- Fixed foot of a palletizing robot, between its pedestal and its slewing gear. Indoors, dusty; 400 a year.
- Datum: the slewing axis, with z up from the pedestal's faced top. Eight M24 bolts stand in pairs 124 mm apart, 450 mm out on the diagonals. Two 20 mm pins lie on one diagonal, at −45° and 135° from +x, 900 mm apart.
- Gear: 390 mm spigot, face at z 135, sixteen M16 on a 330 mm circle, put in from below.
- A loose stop block, 100 wide, 100 high and 130 long, slides on z 105 at radius 282. It must stop 31.5° either side of +x. A 30 mm thick dog pushes it and reaches down to z 115.
- Cables enter at y −435, z 59, and rise on the axis. The robot is set down on its foot with them in place.
- Cover shells and a terminal tray screw on. A sheet connector box encloses the tray and takes an M4 screw in its side, at x 223, y −448, z 70.
- A mastering gauge with an M8 thread and an 18 mm feeler finds a notch in the dog, at radius 306 and z 270, when the dog stands on −x.
- Loads: 25 kN·m tilting, 12 kN·m about the axis.

This is a wide hollow shape with ribs, a trough and many pads, so I cast it in ductile iron over one core and machine it from both sides. Mass does no harm in a part that stands still.

The tilting moment puts 4 × 25,000 / (16 × 0.33) = 19 kN on the worst gear bolt, so the flange above those bolts is 35 mm thick. The foot under the M24 bolts is 40 mm. Between them the roof is only 14 mm, carried by 16 mm radial ribs and a ring that ties them.

The roof's top, at z 105, is also the floor of the stop's trough. Two curved walls leave a slot for the dog and close into gates where the block has to stop.

A 52 mm way is cored through the outer wall and the ring for the cables. It stays more than 30 mm above the mounting face, so nothing is pinched when the robot is set down. A pair of ribs straddles it where a single rib would block it.

CAD program (build123d, mm):

```python
"""Base."""

import math
from collections import namedtuple
from functools import cache
from build123d import *

A1_RANGE = 185
STOCK, DRAFT = 3, 2  # on machined faces and on cast walls
PITCH = {3: 0.5, 4: 0.7, 5: 0.8, 6: 1, 8: 1.25, 10: 1.5, 12: 1.75, 14: 1.5, 16: 2, 20: 2.5, 24: 3}
CLEAR = {3: 3.4, 4: 4.5, 5: 5.5, 6: 6.6, 8: 9, 10: 11, 12: 13.5, 16: 17.5, 20: 22, 24: 26}
Reducer = namedtuple("Reducer", "outer body carrier length flange case_circle case_bolt case_bolts circle bolt bolts bore module planet pins gears kg")
A1_GEAR = Reducer(540, 450, 390, 200, (150, 190), 496, 16, 16, 330, 16, 16, 130, 0, 0, 45, 0, 154)
A1_FACE = 135
PILOT = 6
BASE_FLAT, BASE_DIAGONAL, PLINTH_DIAGONAL = 427, 476, 420
BASE_FOOT, PLINTH_H, BASE_WALL = 40, 105, 14
BASE_BOLT_R, BASE_BOLT_GAP = 450, 124
BASE_DECK = 100  # underside of the carrier flange
CABLE_WAY_D, CABLE_WAY_Z, BASE_CLAMP_R = 52, 59, 252  # the cable set's way from the connector box to the A1 axis
DRUM_R = 418
DRUM_TOP_R = 376
DRUM_KNEE = 276
DRUM_TOP = 306
DRUM_WALL = 4
BOX_W = 450
BOX_FRONT = -515
SHEET = 2
TRAY_RIGHT = 143
TRAY_LOW = 28
TRAY_DEPTH = 80
TRAY_END_T = 8
OVERRUN = 0.5
TRAIL_R, TRAIL_W, TRAIL_L = 282, 100, 130  # A1: a dog pushes a loose buffer along a trough, against a gate at either end
DOG_T = 30
DOG_R = 306
FEELER_L = 18
Clamp = namedtuple("Clamp", "bore ways length high screw screws")
SMALL_CLAMP = Clamp(28, (0,), 59, 42, 6, ((0, -20), (0, 20)))
BUNDLE_CLAMP = SMALL_CLAMP._replace(bore=32)


def polar(r, angle):
    return Vector(r * math.cos(math.radians(angle)), r * math.sin(math.radians(angle)))


def circle_of(d, count, start=0):
    return [tuple(polar(d / 2, start + 360 * k / count))[:2] for k in range(count)]


def facing(way, x=0, y=0, z=0):
    """The plane through a point that looks along "+X" ... "-Z"."""
    normal = [int(way[0] + "1") * (way[1] == axis) for axis in "XYZ"]
    return Plane((x, y, z), x_dir=(0, 1, 0) if way[1] == "X" else (1, 0, 0), z_dir=normal)


def chain(bends):
    """A closed wire of arcs (start, middle, end) and sharp corners, with lines between them."""
    edges = []
    for here, after in zip(bends, bends[1:] + bends[:1]):
        if len(here) == 3:
            edges.append(Edge.make_three_point_arc(*here))
        if (after[0] - here[-1]).length > 1e-5:
            edges.append(Edge.make_line(here[-1], after[0]))
    return Wire(edges)


def rounded(corners):
    """The wire through corners (x, y) or (x, y, radius)."""
    points, bends = [Vector(*c[:2]) for c in corners], []
    for k, (p, corner) in enumerate(zip(points, corners)):
        if len(corner) < 3 or not corner[2]:
            bends.append([p])
            continue
        a, b = (points[k - 1] - p).normalized(), (points[(k + 1) % len(points)] - p).normalized()
        half, r = math.acos(a.dot(b)) / 2, corner[2]
        bends.append([p + a * (r / math.tan(half)), p + (a + b).normalized() * (r / math.sin(half) - r), p + b * (r / math.tan(half))])
    return chain(bends)


def outline(*corners):
    area = sum(a[0] * b[1] - a[1] * b[0] for a, b in zip(corners, corners[1:] + corners[:1]))
    return Face(rounded(corners if area > 0 else corners[::-1]))


def oblong(x0, x1, y0, y1, r=0):
    return outline((x0, y0, r), (x1, y0, r), (x1, y1, r), (x0, y1, r))


def prism(face, z0, z1):
    return Solid.extrude(Pos(0, 0, z0) * face, (0, 0, z1 - z0))


def slab(face, z0, z1, edge=0, parting=None, draft=DRAFT):
    """A cast plate: widest at its parting, drafted both ways, with rounded edges."""
    parting, halves = (z0 + z1) / 2 if parting is None else parting, []
    for z in (z1, z0):
        if z != parting:
            half = prism(face, parting, z)
            half = half.draft(half.faces() - half.faces().filter_by(Plane.XY), Plane((0, 0, parting), z_dir=(0, 0, z - parting)), draft)
            rim = half.faces().sort_by(Axis.Z)[-(z > parting)].edges()
            halves.append(half.fillet(min(edge, abs(z - parting) - 1), rim) if edge else half)
    return halves[0].fuse(halves[1]).solid() if len(halves) > 1 else halves[0]


def turned(*profile):
    """A profile (r, z) or (r, z, radius), revolved about z."""
    return Solid.revolve(Plane.XZ * outline(*profile), 360, Axis.Z)


def rod(d, z0, z1, bore=0):
    return turned((bore / 2, z0), (d / 2, z0), (d / 2, z1), (bore / 2, z1))


def boss(r, z0, z1, edge=0, parting=None, draft=DRAFT):
    """A round cast boss, drafted from its parting."""
    parting, slope = (z0 + z1) / 2 if parting is None else parting, math.tan(math.radians(draft))
    flank = [(r - slope * abs(z - parting), z, edge * (z != parting)) for z in sorted({z0, parting, z1}) if z0 <= z <= z1]
    return turned((0, z0), *flank, (0, z1))


Flat = namedtuple("Flat", "name plane size inner stock", defaults=(0, STOCK + 1))  # size: a diameter, or (length, width)
Seat = namedtuple("Seat", "name plane d depth cored lead", defaults=(0, 1))  # cored: the hole that is there before
Recess = namedtuple("Recess", "name plane d depth width bore")  # a groove or back face, reached through a bore
Drilled = namedtuple("Drilled", "name plane points d depth")
Sunk = namedtuple("Sunk", "name plane points d depth mouth")
Reamed = namedtuple("Reamed", "name plane points d depth")
Blind = namedtuple("Blind", "name plane points d depth lead", defaults=(0,))  # reamed to its floor, after a twist drill
Tapped = namedtuple("Tapped", "name plane points d depth fine", defaults=(0,))  # fine: the pitch, if it isn't the usual one
DRILL_POINT, TWIST_POINT = 140, 118


def pitch_of(cut):
    return cut.fine or PITCH[cut.d]


def drilled_depth(cut):
    return cut.depth + (3 * pitch_of(cut) if isinstance(cut, Tapped) else 2 * isinstance(cut, Reamed))


def drill_size(cut):
    return round(cut.d - (pitch_of(cut) if isinstance(cut, Tapped) else 0.2 * isinstance(cut, (Reamed, Blind))), 2)


def cutters(cuts):
    """The metal that a list of machined features takes away."""
    solids = []
    for cut in cuts:
        if isinstance(cut, Flat) and isinstance(cut.size, tuple):
            tool = prism(oblong(-cut.size[0] / 2, cut.size[0] / 2, -cut.size[1] / 2, cut.size[1] / 2, 10), 0, cut.stock)
        elif isinstance(cut, Flat):
            tool = rod(cut.size, 0, cut.stock, cut.inner)
        elif isinstance(cut, Seat):
            mouth = [(cut.d / 2, -cut.lead), (cut.d / 2 + cut.lead, 0)] if cut.lead else [(cut.d / 2, 0)]
            tool = turned((0, -cut.depth), (cut.d / 2, -cut.depth), *mouth, (0, 0))
        elif isinstance(cut, Recess):
            tool = rod(cut.d, -cut.depth - cut.width, -cut.depth)
        elif isinstance(cut, Blind):
            mouth = [(cut.d / 2, -cut.lead), (cut.d / 2 + cut.lead, 0)] if cut.lead else [(cut.d / 2, 0)]
            tool = turned((0, -cut.depth - cut.d / 2 / math.tan(math.radians(TWIST_POINT / 2))), (cut.d / 2, -cut.depth), *mouth, (0, 0))
        else:
            r, deep = drill_size(cut) / 2, drilled_depth(cut)
            mouth = getattr(cut, "mouth", cut.d) / 2
            step = [] if isinstance(cut, Drilled) else [(r, r - mouth)] if isinstance(cut, Sunk) else [(r, -cut.depth), (mouth, -cut.depth)]
            tool = turned((0, -deep - r / math.tan(math.radians(DRILL_POINT / 2))), (r, -deep), *step, (mouth, 0), (0, 0))
        solids += [cut.plane.location * Pos(*p) * tool for p in getattr(cut, "points", [(0, 0)])]
    return solids


def gauge_hole(plane):
    return Tapped("gauge cartridge", plane, [(0, 0)], 8, 20)


SIDEWAYS = Rot(90, 0, 0)


def octagon(flat, diagonal, r):
    side = diagonal * math.sqrt(2) - flat
    return outline(*[(*tuple(Vector(flat, y).rotate(Axis.Z, a))[:2], r) for a in range(0, 360, 90) for y in (-side, side)])


DIAGONALS = range(45, 360, 90)
BASE_BOLTS = [tuple(Vector(BASE_BOLT_R, y).rotate(Axis.Z, a))[:2] for a in DIAGONALS for y in (-BASE_BOLT_GAP / 2, BASE_BOLT_GAP / 2)]
BASE_PINS = circle_of(2 * BASE_BOLT_R, 2, -45)
BASE_BOLT_HOLES = Drilled("holding-down bolts", facing("+Z", z=BASE_FOOT), BASE_BOLTS, 25, BASE_FOOT + 4)
A1_CARRIER_HOLES = Drilled("carrier bolts", facing("-Z", z=BASE_DECK), circle_of(A1_GEAR.circle, A1_GEAR.bolts), CLEAR[A1_GEAR.bolt], 42)
DRUM_FLANK = Vector(DRUM_R + 4, PLINTH_H - 19), Vector(DRUM_TOP_R + 10, DRUM_KNEE)  # radius and height
DRUM_LEAN, DRUM_POST_TOP, DRUM_SCREW_UP = math.degrees(math.atan2(DRUM_FLANK[0].X - DRUM_FLANK[1].X, DRUM_KNEE - DRUM_FLANK[0].Y)), 255, 150
DRUM_POSTS = [a + side * 27.2 for a in (90, 270) for side in (-1, 1)]  # one behind each seam
DRUM_SEATS = [Plane(Rot(0, 0, a + side * 2.5) * Pos(DRUM_FLANK[0].X, 0, DRUM_FLANK[0].Y) * Rot(0, 90 - DRUM_LEAN, 0) * Pos(-DRUM_SCREW_UP, 0)) for a in DRUM_POSTS for side in (-1, 1)]
DRUM_HOLES = [Tapped("drum screw", seat.offset(-DRUM_WALL), [(0, 0)], 6, 14) for seat in DRUM_SEATS]
SPRUE_POST = Plane(Rot(0, 0, DRUM_POSTS[1]) * Pos(366, 0, DRUM_POST_TOP))
TRAY_PADS, TRAY_SEAT = (-180, 110), facing("-Y", y=BOX_FRONT + TRAY_DEPTH, z=68)
TRAY_HOLES = Tapped("tray screws", TRAY_SEAT, [(x, y) for x in TRAY_PADS for y in (-22, 22)], 6, 14)
BASE_EARTH = Tapped("earth screw", TRAY_SEAT, [(TRAY_PADS[1], 0)], 6, 14)
BOX_SIDE_HOLE = Tapped("box screw", facing("+X", BOX_W / 2 - SHEET, -448, 70), [(0, 0)], 4, 12)
AXIS_CLAMP = Tapped("cable clamp", Plane((0, -BASE_CLAMP_R, CABLE_WAY_Z + BUNDLE_CLAMP.high / 2), (0, 1, 0), (0, 0, -1)), BUNDLE_CLAMP.screws, 6, 15)
DOG_TOP, DOG_LEAD = A1_FACE + A1_GEAR.flange[0], 2 * math.degrees(math.atan2(TRAIL_L / 2, TRAIL_R))  # from the dog's middle to that of the buffer it pushes
TRAIL_SWING = A1_RANGE + OVERRUN + DOG_LEAD - 180
A1_GAUGE = gauge_hole(Plane(Pos(-DOG_R - FEELER_L - 1, 0, DOG_TOP - DOG_T / 2) * Rot(0, -89, 0)))  # square to its drafted post
BASE_CUTS = [
    Flat("mounting face", facing("-Z"), 1134, 800),
    Flat("seat of the carrier bolts", facing("-Z", z=BASE_DECK), 364, 296),
    A1_CARRIER_HOLES, Flat("cable clamp seat", AXIS_CLAMP.plane, (38, 72)), AXIS_CLAMP,
    Reamed("locating pins", facing("-Z"), [(x, -y) for x, y in BASE_PINS], 20, BASE_FOOT + 5),
    Flat("top of the flange", facing("+Z", z=A1_FACE + PILOT), 440, 360),
    Seat("carrier pilot", facing("+Z", z=A1_FACE + PILOT), A1_GEAR.carrier, PILOT, 150),
    *[Flat("bolt seat", facing("+Z", x, y, BASE_FOOT), 48) for x, y in BASE_BOLTS],
    Flat("sprue face", SPRUE_POST, (50, 80), 0, 40), BASE_BOLT_HOLES,
    *[Flat("tray seat", facing("+Z", x, TRAY_SEAT.origin.Y - 11, TRAY_LOW - 4), (60, 22), 0, 80) for x in TRAY_PADS],
    Flat("box seat", facing("+Z", BOX_SIDE_HOLE.plane.origin.X + 11, BOX_SIDE_HOLE.plane.origin.Y, 54), (22, 50), 0, 36),
    TRAY_HOLES, BASE_EARTH, BOX_SIDE_HOLE, *DRUM_HOLES, A1_GAUGE]


def drum_form(wall, trim=0):
    """The drum's outside, or with a wall the tool that it is drawn over."""
    (foot_r, foot, _), (knee_r, knee, _) = DRUM_FLANK
    wire = rounded([(-20, foot), (foot_r, foot), (knee_r, knee, 12), (DRUM_TOP_R + 2, knee + 5, 6), (DRUM_TOP_R, DRUM_TOP, 12), (-20, DRUM_TOP)])
    section = Face(wire.offset_2d(-wall) if wall else wire) & oblong(0, 2 * DRUM_R, PLINTH_H + 1 - trim, 2 * DRUM_TOP)
    return Solid.revolve(Plane.XZ * section.face(), 360, Axis.Z)


def stop_trough():
    """Two curved walls with the dog's way between them, cut back where the trailing buffer slides."""
    low, top, slot = PLINTH_H - 4, PLINTH_H + TRAIL_W, (TRAIL_R - DOG_T / 2 - 3, DOG_R + 3)
    inner, outer = TRAIL_R - TRAIL_W / 2 - 1, math.hypot(TRAIL_R + TRAIL_W / 2, TRAIL_L / 2) + 1
    beyond = lambda long, widest: [Rot(0, 0, side * TRAIL_SWING) * slab(oblong(-500, 500, side * long, side * 500), low - 1, top + 2, 0, widest, 1) for side in (-1, 1)]
    with BuildPart() as way:
        add(turned((outer, low), (outer + 2, top + 1), (200, top + 1), (200, A1_FACE + PILOT + STOCK), (inner - 1, A1_FACE + PILOT + STOCK), (inner, low)))
        add(beyond(TRAIL_L / 2, low - 1), mode=Mode.SUBTRACT)
    with BuildPart() as trough:
        add(turned((205, low), (slot[0], low), (slot[0] - 2, top, 3), (231, top, 3), (229, A1_FACE + PILOT - 1), (205, A1_FACE + PILOT - 1)))
        add(turned((slot[1], low), (outer + 16, low), (outer + 14, top, 3), (slot[1] + 2, top, 3)))
        add([way.part, *beyond(TRAIL_L / 2 + 75, top + 2), prism(oblong(-500, 0, -500, 500), 0, 300)], mode=Mode.SUBTRACT)
    return trough.part


def cable_way():
    """Cored through the wall behind the connector box, and through the ring under the plinth."""
    return [Pos(0, 0, CABLE_WAY_Z) * SIDEWAYS * turned((0, a - 8), (CABLE_WAY_D / 2 + 4, a - 8), (CABLE_WAY_D / 2, a + 4, 10), (CABLE_WAY_D / 2, b - 4, 10), (CABLE_WAY_D / 2 + 2, b + 2), (0, b + 2))
            for a, b in ((214, 230), (398, 430))]


@cache
def base_casting():
    with BuildPart() as base:
        add(slab(octagon(BASE_FLAT, BASE_DIAGONAL, 50), -STOCK, BASE_FOOT + STOCK, 5, -STOCK))
        add(slab(octagon(BASE_FLAT + 3, PLINTH_DIAGONAL + 4, 60), -STOCK, PLINTH_H, 12, -STOCK, 5))
        add(boss(215, 60, A1_FACE + PILOT + STOCK, 3, 60))
        add(slab(oblong(BOX_W / 2 - 35, BOX_W / 2 - 5, BOX_FRONT + 4, -360, 5), -STOCK, 66, 3, -STOCK, 1.5))  # cheek under the connector box
        add(slab(oblong(TRAY_RIGHT + TRAY_END_T + 2, BOX_W / 2 - 20, BOX_FRONT + 6, BOX_FRONT + 20, 4), -STOCK, 62, 2, -STOCK, 1.5))  # shuts the notch in the box's panel
        add(Pos(BOX_W / 2, BOX_SIDE_HOLE.plane.origin.Y) * slab(oblong(-24, 3, -13, 13, 5), -STOCK, 84, 2, -STOCK, 1.5))  # takes the screw in the box's side
        cheek = slab(oblong(BASE_FLAT - 26, BASE_FLAT + 1, -232, 232, 8), -STOCK, PLINTH_H, 0, -STOCK, 4) & Plane.YZ * prism(outline((-280, -9), (280, -9), (150, 97), (-150, 97)), 0, 500)
        with PolarLocations(0, 4):
            add(cheek)  # slopes from the plinth down to the feet
        with Locations(*[(x, TRAY_SEAT.origin.Y) for x in TRAY_PADS]):
            add(slab(oblong(-17, 17, -5, 40, 5), -STOCK, PLINTH_H - 3, 2, -STOCK, 1.5))
        add([drum_form(DRUM_WALL, 8) & Rot(0, 0, a) * slab(oblong(368, 430, -33, 33, 8), 95, DRUM_POST_TOP + STOCK, 2, 95, 1.5) for a in DRUM_POSTS])
        add(SPRUE_POST.location * slab(oblong(-23, 14, -23, 23, 8), -160, STOCK, 2, -160, 1.5))
        add(stop_trough())
        face, _, high = A1_GAUGE.plane.origin
        taper = (high - PLINTH_H + 4) * math.tan(math.radians(1))
        add(slab(oblong(face - taper, face + 15 + taper, -20 - taper, 20 + taper, 7), PLINTH_H - 4, high + 18, 0, PLINTH_H - 4, 1))  # post for the gauge cartridge
        add(turned((0, -10), (408, -10), (400, PLINTH_H - BASE_WALL, 20), (195, PLINTH_H - BASE_WALL, 6), (186, BASE_DECK - STOCK, 4), (84, BASE_DECK - STOCK, 8),
                   (80, A1_FACE + STOCK), (188, A1_FACE + STOCK), (190, 160), (0, 160)), mode=Mode.SUBTRACT)
        rib = slab(oblong(188, 412, -8, 8, 6), 10, 96, 3, 96, 1.5)
        add([*[Rot(0, 0, a) * rib for a in range(-45, 270, 45)], *[Pos(x, 3) * Rot(0, 0, -90) * rib for x in (-52, 52)]])  # ribs, with a pair beside the cable set
        add(turned((214, 96), (216, 8, 3), (228, 8, 3), (230, 96)))  # and the ring that ties them
        add(cable_way(), mode=Mode.SUBTRACT)
        add(AXIS_CLAMP.plane.location * slab(oblong(-16, 16, -31, 31, 7), -16, STOCK, 2, -16))
    return base.part


with BuildPart() as base:
    add(base_casting())
    add(cutters(BASE_CUTS), mode=Mode.SUBTRACT)

result = base.part
```
